A seven-filament actuator strand, 0.15 mm thick, crosses the circuit board of a small walking robot and has to be turned back through about 157° at a height of 1.7 mm above the board; this wheel turns it. It spins on a coated axle 2.46 mm across and 3.55 mm tall, under a screw head 3.2 mm wide. The strand pulls 1.9 N in work and 2.5 N at most, reaches about 110 °C, and hangs up to 1.35 mm slack when cold, yet it must neither jump off nor need threading, for it is laid in from the side. Eight wheels a year are wanted.

The hot strand rules out most plastics, but PPSU stands the heat. At eight a year it is turned from bar.

The groove does the guarding. It is 0.6 mm deep in a wheel 5.2 mm across, and to climb over the rim the strand would need about 1.5 mm of extra length, where its slack is 1.35. So no guard pin is needed, and the strand can be laid in sideways. The groove is 0.5 mm wide at its floor and flares to 0.7 at the rim.

The strand runs at a radius of 2.075 mm and presses on the floor with 1.9 / (2.075 × 0.15) = 6 MPa. The wheel is 3.4 mm high with the groove halfway up, at the strand's level, and that leaves 0.15 mm of end float under the screw head.

The part in build123d (millimetres):

```python
"""Corner pulley."""

from build123d import *

AXLE_D = 2.5
LEAD_IN = 0.15
PULLEY_D, PULLEY_H, PULLEY_EDGE = 5.2, 3.4, 0.25
GROOVE_W, GROOVE_FLARE = 0.5, 0.1
PULLEY_DEPTH = 0.6  # to pass over the flange a wire needs 1.5 mm more length, and its whole stroke leaves 1.35 of slack: the pulleys need no guard
UP = (Align.CENTER, Align.CENTER, Align.MIN)


def groove_section(d, depth):
    """A wire groove with flared sides, about its middle."""
    with BuildSketch() as groove:
        Polygon((d / 2 - depth, -GROOVE_W / 2), (d / 2, -GROOVE_W / 2 - GROOVE_FLARE), (d / 2, GROOVE_W / 2 + GROOVE_FLARE), (d / 2 - depth, GROOVE_W / 2), align=None)
    return groove.sketch


d = PULLEY_D
height = PULLEY_H
bore = AXLE_D
depth = PULLEY_DEPTH
edge = PULLEY_EDGE

groove = groove_section(d, depth)
with BuildPart() as wheel:
    Cylinder(d / 2, height, align=UP)
    if edge:
        chamfer(wheel.edges().group_by(Axis.Z)[-1], edge)
    with BuildSketch(Plane.XZ):
        with Locations((0, height / 2)):
            add(groove)
    revolve(axis=Axis.Z, mode=Mode.SUBTRACT)
    with Locations((0, 0, height)):
        CounterSinkHole(bore / 2, bore / 2 + LEAD_IN, counter_sink_angle=90)

result = wheel.part
```
